The glossy front cover of a driverless vehicle has a horizontal slot for a laser scanner. The slot leaves the thin cover weak, and its upper edge needs a clean inner lip.

- Datum: the drive axle's middle, x right, y rear, z from the floor.
- The cover is formed acrylic, 3 mm thick. The slot spans z = 162 to 204 and ends at y = −206 on both flanks.
- At z = 204 to 210 the cover's inside is an arc of about 483 mm radius with its front at y = −297. It has corners near x = ±211 and reaches about x = ±221 at y = −208.
- The scanner's housing is fixed to the chassis: x = ±51, y = −269 to −163, from z = 209 up, with 10 mm corners. Its round hood, 94 mm across, hangs below it about x = 0, y = −216, down through the slot's height.
- The chassis's two bulkheads stand behind the slot, with their front faces at y = −205, from x = ±112 to ±143.
- The cover, with this piece in it, slides on from the front.
- Nothing may reach below z = 204.
- 40 a year; wiped with disinfectant.

The lip must join the cover for good, so I use the same material, acrylic. It bonds well to the cover and expands with it. A flat piece, laser cut from 6 mm sheet, lies directly above the slot and stiffens its edge. Laser cutting leaves stress in the edges, which would craze under cement and disinfectant. The piece must therefore be annealed at 80 °C for at least 2 hours, and cooled slowly, before it is bonded.

The front outline follows the inside of the cover where it is narrowest within the sheet's height. The square-cut edge therefore fits without a bevel. Towards its underside the gap to the cover grows to about 0.6 mm at the flanks, so it is bonded with a two-part acrylic cement, which fills the gap.

The rear edge is straight at y = −208, 2 mm short of the slot's ends and 3 mm in front of the bulkheads. In the middle a notch 108 mm wide runs forward to y = −271. It leaves 3 mm at each side of the scanner's housing and 2 mm in front. The notch is open to the rear, so the cover slides on past the fixed scanner. Its 14 mm inner corners suit the housing's rounded ones. At least 24 mm of acrylic remains between notch and cover.

The part in build123d (millimetres):

```python
"""Upper liner. x and y count from the drive axle's middle; z = 0 is the piece's underside, 204 above the floor."""

import functools
from build123d import *

SIDES = (-1, 1)  # left and right, or front and rear
FAR = 500  # reach of a cut that goes through everything
HULL = [(60, 304, 222, 256, 256, 222, 255, 302), (250, 298, 211, 248, 242, 209, 257, 298), (500, 278, 185, 226, 203, 184, 252, 287)]
HULL_CORNER = 10
WALL = 3
FRONT_SEAM_Y = -170
SLOT_TOP = 204
SLOT_END_Y = -206
LINER_T, LINER_EAR_X = 6, 168
FRONT_POSTS = [(s * 194, -199) for s in SIDES]
SCANNER_Y = -216
SCANNER_W = 102


def across(axis, at):
    """The sketch plane across an axis: X takes (y, z), Y takes (x, z), Z takes (x, y)."""
    return {"X": Plane.YZ.offset(at), "Y": Plane.XZ.offset(-at), "Z": Plane.XY.offset(at)}[axis]


def push(sketch, axis, start, end, mode=Mode.ADD):
    """Extrudes a flat sketch along an axis."""
    way = Vector(*(float(axis == name) for name in "XYZ"))
    extrude(across(axis, start) * sketch, amount=end - start, dir=way, mode=mode)


def box_of(u0, u1, v0, v1, radius=0):
    with BuildSketch() as sketch:
        with Locations(((u0 + u1) / 2, (v0 + v1) / 2)):
            if radius:
                RectangleRounded(abs(u1 - u0), abs(v1 - v0), radius)
            else:
                Rectangle(abs(u1 - u0), abs(v1 - v0))
    return sketch.sketch


def circles(points, d):
    with BuildSketch() as sketch:
        with Locations(*points):
            Circle(d / 2)
    return sketch.sketch


def holes(axis, points, d, start, end):
    push(circles(points, d), axis, start, end, Mode.SUBTRACT)


def outline_of(nose, front_x, front_y, flank, rear_x=None, rear_y=None, tail=None, inset=0, corner=0):
    """The outline of the base: four arcs that meet in corners."""
    rear_x, rear_y, tail = rear_x or front_x, rear_y or front_y, tail or nose
    with BuildSketch() as sketch:
        with BuildLine():
            ThreePointArc((-front_x, -front_y), (0, -nose), (front_x, -front_y))
            ThreePointArc((front_x, -front_y), (flank, 0), (rear_x, rear_y))
            ThreePointArc((rear_x, rear_y), (0, tail), (-rear_x, rear_y))
            ThreePointArc((-rear_x, rear_y), (-flank, 0), (-front_x, -front_y))
        make_face()
        if inset:
            offset(amount=-inset, kind=Kind.INTERSECTION)
        if corner:
            fillet(sketch.vertices(), corner - inset)
    return sketch.sketch


@functools.cache
def hull(inset=0):
    with BuildPart() as body:
        for z, *row in HULL:
            with BuildSketch(Plane.XY.offset(z)):
                add(outline_of(*row, inset=inset, corner=HULL_CORNER))
        loft()
    return body.part


def hull_outline(z0, z1):
    """The inside of the covers where it is narrowest between two heights, as a flat sketch."""
    cut = section(hull(WALL + 0.05), Plane.XY.offset(max(z0, z1)), mode=Mode.PRIVATE)
    return Pos(0, 0, -max(z0, z1)) * cut


z = SLOT_TOP
ears = False

with BuildPart() as liner:
    push(hull_outline(z, z + LINER_T), "Z", 0, LINER_T)
    with BuildSketch():
        add(box_of(-FAR, FAR, FRONT_SEAM_Y - 4 if ears else SLOT_END_Y - 2, FAR))
        add(box_of(-LINER_EAR_X, LINER_EAR_X, SLOT_END_Y - 2, FAR))
        add(box_of(-SCANNER_W / 2 - 3, SCANNER_W / 2 + 3, SCANNER_Y - SCANNER_W / 2 - 4, 0, 40 if ears else 14))
    extrude(amount=LINER_T, mode=Mode.SUBTRACT)
    if ears:
        holes("Z", FRONT_POSTS, 6.6, 0, LINER_T)

result = liner.part
```
